This is the lower half of the shell round a drone's rotor drive, and it also carries a spray atomizer of about 125 g underneath. Taking the crossing of arm axis and rotor axis as datum (x outward, z up, in mm), it meets the upper shell at z = 0 along a drum 101.6 across, a neck 61.6 wide that ends at x = −75 round a 38 mm arm tube, and a nose that reaches x = 72; M3 screws from below pull it against posts at (±18, ±34), z = 0.5. The atomizer's 46 mm flange seats at z = −43 on three screws on a 17.5 mm radius, the first toward +x, its 20 mm motor stands up through the flange to z = −36, a 6 mm hose comes down at x = −17, and a lamp must shine out of the nose; spray and vibration are constant, and the yearly need is 12,000.

A thin, closed bowl with many openings suits injection moulding, and PC-ABS takes knocks. The wall is 1.8 mm, and about 1.5 mm round the screw wells.

The bowl steps in from the drum to a flat floor at z = −43, about as wide as the atomizer's flange. Three bosses inside that floor have 2.3 mm pilot holes, 8 mm deep, for thread-forming screws, so no inserts are needed. A 21.5 mm hole passes the motor and an 8 mm hole the hose.

The four shell screws sit at the top of deep wells that open on the underside. That puts their heads 2 mm below the posts, so short M3 screws do, and the plastic between is only squeezed. The wells taper by 1° for the mould. The neck's end wall is cut to the tube with 0.2 mm of play all round. A 36 × 9 mm window in the nose, open at the seam, takes a clear lens.

CAD program (CadQuery, mm):

```python
"""Pod bottom."""

import math
import cadquery as cq

SIDES = (-1, 1)  # toward -y, toward +y
CLEAR = {2.2: 2.5, 2.5: 2.9, 2.9: 3.3, 3: 3.4, 4: 4.5, 4.2: 4.6, 5: 5.5}  # clearance holes by screw
PILOT = {2.2: 1.7, 2.9: 2.3, 4.2: 3.3}  # holes for thread-forming screws
ARM_D = 38
CLAMP_SPLIT = 0.5
POD_WALL = 1.8
POD_R = 50.8
POD_NECK = 75
POD_NOSE = [(72, 20, 60), (49, 56, 11), (2, 42, 6)]
NOSE_BOTTOM, NOSE_EDGE = -22, 4
NECK_LOWER = [(-30.8, 0), (-30.2, -13, 4), (-14, -27.5, 6), (14, -27.5, 6), (30.2, -13, 4), (30.8, 0)]
POD_BOTTOM = -43
POD_BOWL = [(POD_R, 0), (49.8, -20, 8), (34, -26, 6), (24, POD_BOTTOM, 2.5)]
LENS_W, LENS_H = 36, 9
POD_POSTS = [(x, s * 34) for x in (-18, 18) for s in SIDES]
STALK_SCREW_R = 17.5
FEED_X = -17
FEED_HOLE = 8
SPIN_MOTOR_D = 20


def tan(degrees):
    return math.tan(math.radians(degrees))


def ring(radius, count, start=0):
    """Points evenly spaced on a circle."""
    return [(radius * math.cos(a), radius * math.sin(a)) for a in (math.radians(start + 360 * k / count) for k in range(count))]


def both_sides(half):
    """A whole outline from its half at +y, which runs toward -x."""
    return half + [(x, -y, *r) for x, y, *r in reversed(half)]


def corners(points):
    """Each corner of an outline, with the ways to its two neighbours and its radius."""
    for before, here, after in zip(points[-1:] + points[:-1], points, points[1:] + points[:1]):
        at = cq.Vector(here[:2])
        yield at, (cq.Vector(before[:2]) - at).normalized(), (cq.Vector(after[:2]) - at).normalized(), (*here, 0)[2]


def inset(points, by):
    """An anticlockwise outline, moved inward."""
    moved = []
    for at, back, on, radius in corners(points):
        first, second = cq.Vector(back.y, -back.x, 0), cq.Vector(-on.y, on.x, 0)
        at = at + (first + second) * (by / (1 + first.dot(second)))
        moved.append((at.x, at.y, radius and max(radius - math.copysign(1, on.cross(back).z) * by, 0.3)))
    return moved


def outline(points, plane="XY", offset=0):
    """A closed wire from corners (u, v) or (u, v, radius)."""
    sketch = cq.Workplane(plane).workplane(offset=offset)
    for i, (at, back, on, radius) in enumerate(corners(points)):
        half = back.getAngle(on) / 2
        run = radius / math.tan(half) if radius else 0
        start = at + back * run
        sketch = sketch.lineTo(start.x, start.y) if i else sketch.moveTo(start.x, start.y)
        if radius:
            middle = at + (back + on).normalized() * (radius / math.sin(half) - radius)
            end = at + on * run
            sketch = sketch.threePointArc((middle.x, middle.y), (end.x, end.y))
    return sketch.close()


def pegs(points, d, start, end, draft):
    """Round bosses or holes, d across at start and narrowing toward end by the draft angle."""
    length = abs(end - start)
    cone = cq.Solid.makeCone(
        d / 2, d / 2 - length * tan(draft), length, cq.Vector(0, 0, start), cq.Vector(0, 0, math.copysign(1, end - start))
    )
    return cq.Workplane("XY").pushPoints(points).eachpoint(lambda loc: cone.moved(loc))


def holes(points, d, start, end):
    """Straight round holes."""
    return cq.Workplane("XY").workplane(offset=start).pushPoints(points).circle(d / 2).extrude(end - start)


STALK_SCREWS = ring(STALK_SCREW_R, 3)


def pod_nose(wall):
    bottom = NOSE_BOTTOM + wall
    rim = inset(both_sides(POD_NOSE), wall)
    foot = outline(rim).val()
    head = outline(inset(rim, abs(bottom) * tan(2)), offset=bottom).val()
    nose = cq.Workplane(obj=cq.Solid.makeLoft([foot, head], True))
    return nose.faces("<Z").edges().fillet(NOSE_EDGE - wall)


def pod_neck(wall):
    section = [(y, z if r else 0, r) for y, z, r in inset(NECK_LOWER, wall)]
    end = wall - POD_NECK + 0.01
    beyond = (
        cq.Workplane("XZ")
        .polyline([(end - tan(2), 1), (end + 30 * tan(2), -30), (-POD_NECK - 5, -30), (-POD_NECK - 5, 1)])
        .close()
        .extrude(40, both=True)
    )
    return outline(section, "YZ", -POD_NECK).extrude(POD_NECK - 22).cut(beyond)


def pod_body(wall):
    """The outer body of the pod's lower half, or with a wall the room inside it."""
    bowl = inset([(0, POD_BOTTOM), *reversed(POD_BOWL), (0, 0)], wall)
    drum = [(0, POD_BOTTOM + wall), *bowl[1:-2], (POD_R - wall, 0), (0, 0)]
    return (
        outline(drum, "XZ")
        .revolve(360, (0, 0, 0), (0, 1, 0))
        .union(pod_nose(wall))
        .union(pod_neck(wall))
    )


arm_passage = cq.Workplane("YZ").workplane(offset=-POD_NECK - 1).circle((ARM_D + 0.4) / 2).extrude(5)

half = LENS_W / 2
lens_window = outline([(half, 0), (-half, 0), (2 - half, -LENS_H, 2), (half - 2, -LENS_H, 2)], "YZ", 62).extrude(13)

room = (
    pod_body(POD_WALL)
    .cut(pegs(POD_POSTS, 9.6, 0, -30, -1))
    .cut(pegs(STALK_SCREWS, 5.8, POD_BOTTOM + 9.5, POD_BOTTOM, -1))
)

shell = (
    pod_body(0)
    .cut(room)
    .union(pegs(POD_POSTS, 9.6, 0, CLAMP_SPLIT, 1))
    # The pockets that open on the pod's underside: four screw wells and the pilot holes for the atomizer's screws.
    .cut(pegs(POD_POSTS, 6.6, CLAMP_SPLIT - 2, -30, -1))
    .cut(holes(STALK_SCREWS, PILOT[2.9], POD_BOTTOM, POD_BOTTOM + 8))
    .cut(holes(POD_POSTS, CLEAR[3], -3, 1))
    .cut(holes([(0, 0)], SPIN_MOTOR_D + 1.5, POD_BOTTOM, POD_BOTTOM + 3))
    .cut(holes([(FEED_X, 0)], FEED_HOLE, POD_BOTTOM, POD_BOTTOM + 3))
    .cut(arm_passage)
    .cut(lens_window)
)

result = shell
```
